- This part hangs a grapple's link from the stick of a 20 t excavator. The stick takes an 80 mm pin.
- Datum: the outer face of the first cheek. The link's cheeks and pads support the part from 0 to 42 mm and from 402 to 444 mm. The stick fills the 360 mm between them.
- On the far cheek sits a collar, 46 mm long, from 444 to 490 mm. An M16 bolt passes square through its middle and must keep the part from turning and from sliding out.
- Load: 90 kN across, jerks included.
- It is driven in and out in the yard, often rusty, and has to line up three bores.
- 120 pieces a year.

The stick sets the diameter; 79.85 mm leaves 0.15 mm of play for fitting by hand. With the load spread over the whole stick, each support takes 45 kN at a lever of 111 mm. That is 5.0 kNm, or 100 MPa in bending, which is modest for 42CrMo4. The pin is turned from quenched and tempered steel and ground, because the stick's bush moves on it.

A head of 100 × 14 mm bears on the first cheek with a 10 mm rim. At the other end a 17.5 mm cross hole, 467 mm from the head, takes the M16 bolt. It lies beyond the cheeks, so it doesn't weaken the bent length.

The shank is 496 mm long and stands 6 mm out of the collar, where a hammer can reach it. A 3 mm chamfer finds the bores. An undercut beside the head gives the grinding wheel its run-out, and a centre hole supports the far end.

The model, in build123d:

```python
"""Link pin."""

from collections import namedtuple
from math import radians, tan
from build123d import *

LEAD = 1                            # lead-in chamfer
PIN_PLAY = 0.15
UNDERCUT_R, UNDERCUT_W = 0.75, 3    # run-out beside a ground shoulder
CENTRE_DEPTH = 5                    # 60 degree centre hole in a pin's end
CLEARANCE = {8: 9, 10: 11, 12: 13.5, 16: 17.5, 20: 22}
PIN_PROUD = 6                       # a pin's end stands out of its collar
BIG_CROSS_BOLT = 16
LINK_PIN_D = 80
CHEEK_OUT = 222
LINK_COLLAR_L = 46


def undercut(diameter, start, width=UNDERCUT_W, radius=UNDERCUT_R):
    with BuildSketch(Plane.XZ) as section:
        with Locations((diameter / 2 - radius, start)):
            Rectangle(2 * radius, width, align=Align.MIN)
        fillet(section.vertices().group_by(Axis.X)[0], radius)
    return section.sketch


def rims(part, diameter, *heights):
    """The round edges of that diameter about z."""
    return [e for e in part.edges().filter_by(GeomType.CIRCLE)
            if abs(2 * e.radius - diameter) < 0.005 and any((e.arc_center - Vector(0, 0, z)).length < 0.005 for z in heights)]


def centre_hole(z):
    """In the end of a pin that looks up z."""
    with BuildPart() as hole:
        with Locations((0, 0, z)):
            Cone(0, CENTRE_DEPTH * tan(radians(30)), CENTRE_DEPTH, align=DOWN)
    return hole.part


UP = (Align.CENTER, Align.CENTER, Align.MIN)
DOWN = (Align.CENTER, Align.CENTER, Align.MAX)


def cross_hole(diameter, height, reach):
    """A hole along x through a collar or pin."""
    with BuildPart() as hole:
        with Locations((0, 0, height)):
            Cylinder(diameter / 2, 2 * reach, rotation=(0, 90, 0))
    return hole.part


Pin = namedtuple("Pin", "d grip collar head_d head_t bolt")
LINK_PIN = Pin(LINK_PIN_D, 2 * CHEEK_OUT, LINK_COLLAR_L, 100, 14, BIG_CROSS_BOLT)
PIN_LEAD = 3


def pin_length(pin):
    return pin.grip + pin.collar + PIN_PROUD


pin = LINK_PIN

length = pin_length(pin)
with BuildPart() as piece:
    Cylinder((pin.d - PIN_PLAY) / 2, length, align=UP)
    Cylinder(pin.head_d / 2, pin.head_t, align=DOWN)
    chamfer(rims(piece, pin.d - PIN_PLAY, length), PIN_LEAD)
    chamfer(rims(piece, pin.head_d, -pin.head_t), 2 * LEAD)
    revolve(undercut(pin.d - PIN_PLAY, 0), mode=Mode.SUBTRACT)
    add(cross_hole(CLEARANCE[pin.bolt], pin.grip + pin.collar / 2, pin.d), mode=Mode.SUBTRACT)
    add(centre_hole(length), mode=Mode.SUBTRACT)

result = piece.part
```
